Inside a hollow spindle that turns with a robot's camera head, this part stands still: it stops a slip ring's rotor from turning and leads its eight cores, a 3 mm bundle, down and out to a tie point 23 mm to one side. It is fixed under a bearing housing 36 mm across, whose lower face is the datum, with a 19 mm opening and two M3 threads opposite each other on a 29 mm circle, at 45 degrees to the direction of the tie point. The spindle, 12 mm outside and 8.5 mm inside, ends 0.3 mm below that face, a circlip turns 0.95 mm above it, and the rotor's 5 mm stub with flats 3.8 mm apart hangs from 14 down to 9 mm above it. Only the slip ring's slight drag loads the part; 60 a year.

The load is tiny and the shape is awkward: a thin tube, a flange and a lug with two slots through it. PA12 powder printing makes them in one piece.

The tube is 7.5 mm outside, 0.5 mm clear of the spindle's bore, and its 4 mm bore passes the cores. Its top, 13 mm up, has a flat-sided socket that takes 4 mm of the stub. There is 0.2 mm of play on each side, so a slightly off-centre rotor isn't forced sideways, and a cone guides it in.

The 2 mm flange has an 18.6 mm pilot, only 0.5 mm high so that it stays under the circlip. A recess 0.8 mm deep leaves the spindle's end 0.5 mm of air.

The lower mouth is rounded to 2 mm where the cores bend. Beside it, a 5 mm thick lug takes a cable tie, so a tug on the loom never reaches the rotor.

CAD program (CadQuery, mm):

```python
"""Spindle liner. A standing tube inside the spindle: it takes the slip ring's rotor by its flats, with play, and leads its cores down to a lug for their tie
z = 0 is the bearing housing's lower face, and the tie point lies toward +x."""

import math
import cadquery as cq

EDGE = 0.3
M3_CLEAR = 3.4
BASE_D = 36
BASE_LIP_D = 19
BASE_PCD = 29
ROTOR_D, ROTOR_L, ROTOR_FLATS, ROTOR_PLAY = 5, 5, 3.8, 0.2  # its stub has two flats
LINER_D, LINER_BORE, LINER_H, LINER_MOUTH, LINER_FLANGE_T = 7.5, 4, 13, 2, 2  # it stands still inside the spindle and holds the rotor
LINER_PILOT, LINER_PILOT_H, LINER_RECESS, LINER_RECESS_H = BASE_LIP_D - 0.4, 0.5, 14, 0.8
LINER_TIE_X, LINER_LUG = 23, (8, 10)
LINER_SCREWS = 2  # in the lower ends of the bearing housing's tapped holes
LOOM_D = 3.4  # room for the 3 mm bundle of cores
STRAP_TIE = (2.5, 1)
STRAP_TIE_BRIDGE = 5
STRAP_TIE_PLAY = 0.5
FROM_FLOOR = (True, True, False)


def ring_of(pcd, count=4, start=45):
    return [(pcd / 2 * math.cos(a), pcd / 2 * math.sin(a)) for a in (math.radians(start + 360 * k / count) for k in range(count))]


def two_flats(d, flats):
    return cq.Sketch().circle(d / 2).rect(2 * d, flats, mode="i")


def tie_slots():
    """The way of a cable tie round its bridge, up through the liner's lug."""
    wide, thick = STRAP_TIE
    return (
        cq.Workplane("XY", origin=(LINER_TIE_X, 0, -LINER_FLANGE_T))
        .rarray(1, LOOM_D + thick + STRAP_TIE_PLAY, 1, 2)
        .rect(wide + 2 * STRAP_TIE_PLAY, thick + STRAP_TIE_PLAY)
        .extrude(STRAP_TIE_BRIDGE)
    )


socket = ROTOR_D / 2 + ROTOR_PLAY
floor = cq.Workplane("XY", origin=(0, 0, -LINER_FLANGE_T))
recess = cq.Workplane("XY", origin=(0, 0, -LINER_RECESS_H))
top = cq.Workplane("XY", origin=(0, 0, LINER_H))

liner = (
    floor.circle(BASE_D / 2).extrude(LINER_FLANGE_T)
    .union(cq.Workplane("XY").circle(LINER_PILOT / 2).extrude(LINER_PILOT_H))
    .cut(recess.circle(LINER_RECESS / 2).extrude(LINER_RECESS_H + LINER_PILOT_H))
    .union(recess.circle(LINER_D / 2).extrude(LINER_RECESS_H + LINER_H))
    .cut(floor.circle(LINER_BORE / 2).extrude(LINER_FLANGE_T + LINER_H))
)
liner = liner.faces("<Z").edges(cq.selectors.RadiusNthSelector(0)).fillet(LINER_MOUTH)

lead_in = socket + EDGE - ROTOR_FLATS / 2
liner = (
    liner
    .cut(top.placeSketch(two_flats(2 * socket, ROTOR_FLATS + 2 * ROTOR_PLAY)).extrude(-ROTOR_L))
    .cut(cq.Workplane(obj=cq.Solid.makeCone(ROTOR_FLATS / 2, socket + EDGE, lead_in, pnt=cq.Vector(0, 0, LINER_H - lead_in))))  # lead-in
)

lug = floor.center(LINER_TIE_X, 0).box(*LINER_LUG, STRAP_TIE_BRIDGE, centered=FROM_FLOOR)
neck = floor.center(LINER_TIE_X - LINER_LUG[0] / 2, 0).box(*LINER_LUG, LINER_FLANGE_T, centered=FROM_FLOOR)
liner = (
    liner.union(lug)
    .union(neck)
    .cut(tie_slots())
    .cut(floor.pushPoints(ring_of(BASE_PCD, LINER_SCREWS)).circle(M3_CLEAR / 2).extrude(LINER_FLANGE_T))
)

result = liner
```
